Round tubes of 25 mm are clamped at six places on a lifting tool's steering frame, each time between a fixed half and this loose one. The fixed half's face lies 4 mm short of the tube's axis and has two M5 threads, 17 mm either side of it; the screws are 25 mm long and are tightened to 2.5 N m. At two of the places a 5 mm pin crosses the tube and stands out 5 mm towards the loose half, on the middle line. Hands pass close by, so no screw head may stick out, and a handle must not slide under a 200 N pull. With six on each tool, 150 are needed a year.

Tightened to 2.5 N m, each M5 screw pulls with about 2.5 kN, so the tube is held by 5 kN and a 200 N pull won't move it. The same force bends the cap over the tube.

Its thinnest place is the middle, 7.5 mm thick behind the saddle and weakened by a hole. There the stress is about 180 MPa if the tube bears evenly, and 270 MPa if it bears on the middle alone. S355 stands both, so I make it of that steel: sawn flat bar, 46 × 22 × 16 mm, milled and painted.

The face stops 4 mm from the axis, which leaves 8 mm between the halves for tightening. Pockets of 9.5 mm sink the screw heads below the back and leave 5 mm of steel under them, so 12 mm of each screw reach into the fixed half. A milled window opens each pocket to the side. The 5.3 mm middle hole clears the pin, and with it one cap fits all six places.

The model, in OpenSCAD:

```openscad
// Clamp cap.

$fn = 96;

TUBE_D = 25;
FRAME_PIN_HOLE = 5.3;
FRAME_PIN_DEPTH = 8;
CLAMP_W = 46;
CLAMP_T = 22;
CLAMP_GAP = 4;
CLAMP_BACK = 20;
CLAMP_SEAT = 9;
CLAMP_SCREW = 17;
CLAMP_WINDOW = [7.5, 11, 2.5];  // width, height, corner radius
SCREW_CLEAR = 5.5;
POCKET_D = 9.5;
SIDES = [-1, 1];
eps = 0.01;

// A hole that runs from x towards the tube.
module bore(x, y, d, depth) {
    translate([x + eps, y, 0])
        rotate([0, -90, 0])
            cylinder(d = d, h = depth + eps);
}

module rounded(width, height, radius) {
    offset(r = radius)
        square([width - 2 * radius, height - 2 * radius], center = true);
}

// A block that takes a frame tube, whose axis is z.
module saddle(back) {
    difference() {
        translate([CLAMP_GAP, -CLAMP_W / 2])
            square([back - CLAMP_GAP, CLAMP_W]);
        circle(d = TUBE_D);
    }
}

difference() {
    linear_extrude(CLAMP_T, center = true)
        saddle(CLAMP_BACK);

    for (s = SIDES) {
        // window, open to the side
        translate([CLAMP_SEAT + CLAMP_WINDOW[0] / 2, s * CLAMP_SCREW, 0])
            rotate([-s * 90, 0, 0])
                linear_extrude(CLAMP_W)
                    rounded(CLAMP_WINDOW[0], CLAMP_WINDOW[1], CLAMP_WINDOW[2]);

        // screw head pocket and clearance hole
        bore(CLAMP_BACK, s * CLAMP_SCREW, POCKET_D, CLAMP_BACK - CLAMP_SEAT);
        bore(CLAMP_SEAT, s * CLAMP_SCREW, SCREW_CLEAR, CLAMP_SEAT - CLAMP_GAP + eps);
    }

    // frame pin
    bore(CLAMP_BACK, 0, FRAME_PIN_HOLE, FRAME_PIN_DEPTH);
}
```
